To measure a robot joint's true output angle, a magnetic ring must turn with a 17 mm cable tube, right under the circuit board that reads it. Counting from the board's underside, the ring (30 mm bore, 44 mm outside, 1 mm thick) needs its upper face 1.4 mm below; the tube ends 2.6 mm above, with a 0.2 mm flat on its last 5 mm, and passes a 24 mm hole in the 1.6 mm board. The motor's own hub spins at 3,000 rpm with its face 4.2 mm below the board, inside a clear diameter of 50 mm. The height must be adjustable at assembly, before the board goes on, and the load is only the ring's own inertia. Make 3,000 a year.

The air gap decides the reading, so the hub slides on the tube, is set with a gauge and is then locked. That calls for a close bore, 17.01 mm, and as much guiding length as the space allows: 6 mm.

It is turned from 6061 in one piece. A 1 mm flange, 44 mm across, backs the whole ring and still clears the motor's hub by 0.8 mm. A low step, 0.6 mm high, centres the ring in its bore for bonding and stays below its upper face.

Above that rises a 22 mm boss, which passes the board's hole with 1 mm to spare all round. It gives the M2.5 set screw a 2.5 mm wall to thread into. The screw meets the tube's flat, so the hub can't creep round. Once fitted, the board covers the screw, which is why the height is set first.

The model, in build123d:

```python
"""Large tube hub."""

from dataclasses import dataclass
from math import pi
from build123d import *

CLOSE = 0.01  # play of the registers that centre the motor in its reducer, and of the cable tube in its bearing
BOND = 0.06  # play of a bonded seat
LEAD = 0.5  # lead-in chamfer
SEAM = 0.5  # gap between links that turn on each other
THREAD_PITCH = {2: 0.4, 2.5: 0.45, 3: 0.5, 4: 0.7, 5: 0.8, 6: 1, 8: 1.25, 12: 1, 20: 1.5, 23: 1, 76: 1, 112: 1}


@dataclass
class CodeRing:
    """An absolute encoder's magnet ring, as radii. Its reader's pole width and the count of pole pairs set the master track; the nonius track lies inside it"""

    reader: str
    pairs: int
    pole: float
    track_pitch: float
    inner: float
    outer: float

    @property
    def reader_at(self):
        return self.pairs * self.pole / pi - self.track_pitch / 2


RING_44 = CodeRing("iC-MU200", 32, 2, 4, 15, 22)
RING_65 = CodeRing("iC-MU150", 64, 1.5, 3.6, 25, 32.5)


class Joint:
    """Sizes of a joint, as radii unless named _d. z runs from the seam to the cap, x along the branch."""

    ring_height, cap_wall, cap_gap = 2, 2, 0.25
    ring_spigot, ring_wall, ledge, mouth_wall = 6, 2.5, (2.5, 1), 2  # the cap ring's threaded spigot, the ledge under its cap, and the housing round its thread
    cap_cord, cap_groove = 1.5, (2, 1.2)  # the cap ring's O-ring; width and depth of its gland
    groove_z, groove_width, groove_depth = 0.8, 3, 2  # of the seam seal
    stretch, lip = 0.4, 0.7  # how far the groove widens that seal, and how far the skirt then bends its lip
    magnet, reader_gap, hub_gap, hub_web, casing_lip, tail_width = 1, 1.4, 0.8, 1.5, 1.4, 4
    board_thickness, dowel_d, dowel_length, set_screw = 1.6, 3, 12, (2.5, 3)
    flange, gear_spigot, collar_recess, tube_wall, tube_flat, bridge = 2, 2, 0.25, 0.9, 0.2, 1.5
    cord, cord_groove = 1, (1.5, 0.75)  # the reducer's O-rings; width and depth of their grooves
    torque_constant = 0.16  # N m for each ampere in the windings; 3500 rpm idle on 48 V

    def __init__(j):
        j.inside = j.radius - j.wall
        j.top = j.length - j.ring_height
        j.cap_thread = j.radius - j.mouth_wall  # M112 x 1 and M76 x 1
        j.cap_land, j.cap_thread_depth = j.cap_thread + 0.2, j.ring_spigot + 0.5
        j.cap_groove_root = j.cap_land - j.cap_groove[1]
        j.collar = j.skirt - SEAM
        j.gear_step = j.gear_z + j.spline_height
        j.plate_z = j.gear_z + j.gear_length
        j.casing_z = j.plate_z + j.flange
        j.bulkhead_z = j.casing_z + j.casing_flange
        j.screw_z = j.bulkhead_z + j.bulkhead
        j.front_z = j.casing_z + j.spigot - j.bearing_width
        j.seal_z = j.front_z - 0.2 - j.seal_width
        j.stack_z = j.casing_z + j.spigot + 0.5 + j.winding
        j.rear_z = j.stack_z + j.stack + j.winding + 0.5
        j.brake_z = j.rear_z + j.bearing_width + 2
        j.washer_z = j.brake_z - j.casing_lip - j.washer
        j.rear_bearing_z = j.washer_z - j.bearing_width
        j.brake_top = j.brake_z + j.brake_height
        j.board_z = j.brake_z + j.standoff
        j.board_top = j.board_z + j.board_thickness
        j.bridge_z = j.board_top + j.spacer
        j.magnet_z = j.board_z - j.reader_gap - j.magnet
        j.hub, j.hub_z, j.hub_screw_z = j.shaft + 2.5, j.brake_top - 0.8, j.brake_top + 1.4
        j.hub_top = j.magnet_z - 1 - j.hub_gap
        j.shaft_end = j.hub_top - j.tail_width
        j.nose = j.shaft - 1.5
        j.nose_seat, j.nose_z = j.nose + 3, j.gear_z - j.seal_width
        j.mouth_z = j.seat_z - j.seal_width
        j.tube_z = j.mouth_z + 1
        j.tube_end = j.magnet_z + 5
        j.bore, j.boss = j.tube - j.tube_wall, j.tube + 2.5
        j.lead_z = j.rear_z - j.winding / 2 - 0.5


class Large(Joint):
    """J1 to J3."""

    name = "Large"
    radius, length, axis_z, branch, blend, cap = 58, 139, 74, 66, (7, 3), 49
    wall, skirt, seat, skirt_play, seat_z, collar_height = 4, 55.5, 49, 0.08, 5, 19
    collar_screw, collar_screw_z, collar_angles, key = (5, 16), 10.5, [22.5 * k for k in range(16) if k % 4], (5, 12)
    gear_size, gear, spline, gear_z, spline_height, gear_length = 25, 55, 42.5, 14, 12, 34
    flexspline, race, gear_pilot, gear_seal, output_seal, wave_width = 31, 42, 42, 45, 33.5, 10
    output_circle, output_count, output_screw = 38.5, 16, (4, 16)
    fixed_circle, fixed_count, fixed_screw, module_screw = 50, 12, (4, 25), (4, 25)
    casing_flange, bulkhead, spigot, casing = 7.5, 6, 2, 45
    stator, air_gap, stack, winding, lead_d = 42.5, 28.5, 16, 4.5, 6
    bearing, shaft, bearing_seat, bearing_width, inner_ring = 6805, 12.5, 18.5, 7, 14.4
    washer, washer_free, preload = 1.1, 2.5, 195  # fitted and free height, and newtons
    seal_seat, seal_width, rotor_seat, tube, tail_bearing, tail_seat = 16, 4, 14, 8.5, 6703, 11.5
    brake, brake_height, brake_circle, brake_screw = 37, 13, 33, (3, 20)
    standoff, standoff_circle, board_screw, board, board_flat, spacer = 24, 41.5, (3, 6), 49, 44, 10
    output_ring, motor_ring = RING_44, RING_65
    sockets = {"shaft": (0, 37.5, 180), "branch": (37.5, 0, 90), "motor": (-37.7, 0, 90), "brake": (0, -38, 0), "wrist": (15, -35, 0)}  # x, y and turn on the board
    rated, peak, motor_torque, brake_torque = 87, 150, 1.8, 1.8


LARGE = Large()


@dataclass
class Holes:
    """A pattern of like holes. Each place lies in the mouth, with +z out of the work."""

    places: list
    d: float
    depth: float
    thread: float = 0  # tapped so deep; d is then the thread's size
    sink: float = 0  # diameter of a 90 degree countersink
    reamed: bool = False
    flat: bool = False  # flat-bottomed
    blind: bool = False  # of a reamed hole

    @property
    def core(self):
        return self.d - THREAD_PITCH[self.d] if self.thread else self.d


DOWN = (Align.CENTER, Align.CENTER, Align.MAX)


def on_top(r, z, angles):
    return [Rot(0, 0, a) * Pos(r, 0, z) for a in angles]


def radial(r, z, angles):
    return [p * Rot(0, 90, 0) for p in on_top(r, z, angles)]


def sunk(places, depth):
    return [p * Pos(0, 0, -depth) for p in places]


def drill(*patterns):
    over = 0.25
    for h in patterns:
        with Locations(*sunk(h.places, -over)):
            if h.thread < h.depth:
                Cylinder(h.core / 2, h.depth + over, align=DOWN, mode=Mode.SUBTRACT)
            if h.thread:
                Cylinder(h.d / 2, h.thread + over, align=DOWN, mode=Mode.SUBTRACT)
            if h.sink:
                Cone(h.d / 4, h.sink / 2 + over, h.sink / 2 + over - h.d / 4, align=DOWN, mode=Mode.SUBTRACT)


def chamfered(corners):
    """The outline through corners (r, z) or (r, z, chamfer)."""
    points = []
    for before, corner, after in zip([corners[-1], *corners], corners, [*corners[1:], corners[0]]):
        here = Vector(corner[:2])
        ends = [here + (Vector(p[:2]) - here).normalized() * corner[2] for p in (before, after)] if corner[2:] else [here]
        points += [(p.X, p.Y) for p in ends]
    return points


def section(corners):
    with BuildSketch(Plane.XZ) as sketch:
        with BuildLine():
            Polyline(*chamfered(corners), close=True)
        make_face()
    return sketch.sketch


def turned(corners, *patterns):
    with BuildPart() as piece:
        revolve(section(corners), Axis.Z)
        drill(*patterns)
    return piece.part


def output_hub_profile(j):
    """It slides on the cable tube: before the board goes on, a gauge laid on the board's standoffs sets its ring's height.
    z = 0 is the joint's seam; the board's underside lies at z = 111, and +z points from the ring to the board."""
    ring, step = j.output_ring, j.magnet_z + 0.6
    pilot = ring.inner - BOND / 2
    return [(j.tube + CLOSE / 2, j.magnet_z - 1, 0.3), (ring.outer, j.magnet_z - 1), (ring.outer, j.magnet_z), (pilot, j.magnet_z), (pilot, step), (j.boss, step),
            (j.boss, j.tube_end, LEAD), (j.tube + CLOSE / 2, j.tube_end)]


def tube_screw_places(j, r):
    return radial(r, j.magnet_z + 2.5, [90])


def output_hub_holes(j):
    return [Holes(tube_screw_places(j, j.boss), j.set_screw[0], 3, 3)]


j = LARGE

result = turned(output_hub_profile(j), *output_hub_holes(j))
```
